A foam door, 110 mm wide and 5 mm thick, closes a 112 mm wide opening in a cargo box and must swing outward and down through 170° about its lower edge. Door and wall are flush outside with a 1 mm gap between them, and trim on the door's face begins 11.2 mm above the lower edge of the opening; the wall below is plain. The hinge carries the light door and a careless pull of 10 N, opens several times a day in dry outdoor use, and should be replaceable in a farm workshop. Plan for 300 a year.

Foam gives screws nothing to bite on, so a pin hinge would need backing plates for a door that weighs next to nothing. A glued strip of fabric spreads the load and bends at the gap itself.

It lies on the outside, across the joint, so the door can fold right down without its 5 mm thickness jamming against the wall.

The strip is 22 mm wide and centred on the opening's lower edge. That puts 11 mm on the wall and 10 mm on the door past the gap, and stops just below the trim. Over 110 mm of door, the glued area is 1,100 mm², so a 10 N pull in the plane of the closed door shears the glue at less than 0.01 MPa. With the door folded down, the same pull peels the strip off the wall from the opening's edge, and only the length of that edge counts: 10 N over 112 mm is 0.09 N/mm. Even plain cloth tape holds about 0.3 N/mm, so the glued strip stays on when the door is pulled at its middle. But the tab that opens the door sits at an upper corner, 53 mm to one side. A pull there loads the near end of the strip with at least 10 / 112 × (1 + 6 × 53 / 112) = 0.34 N/mm, and cloth tape would start to lift. Whether the glue and the foam under it hold is open: before the batch is glued, one door must be pulled by its tab with 10 N, both straight out and folded down.

I cut it 112 mm long, the full opening, from 0.5 mm sheet, with corners rounded 0.5 mm. A worn strip is peeled off and a new one glued on.

The model, in CadQuery:

```python
"""Door hinge. y runs up the wall from the box's lower edge, so the opening's lower edge is at y = 101; z = 0 is the outer face of wall and door."""

import cadquery as cq

STRIP_T = 0.5
DOOR_HALF = 56
DOOR_SILL = 101
HINGE_W = 22


def make_door_hinge():
    return (
        cq.Workplane("XY")
        .center(0, DOOR_SILL)
        .rect(2 * DOOR_HALF, HINGE_W)
        .extrude(STRIP_T)
        .edges("|Z")
        .fillet(0.5)
    )


result = make_door_hinge()
```
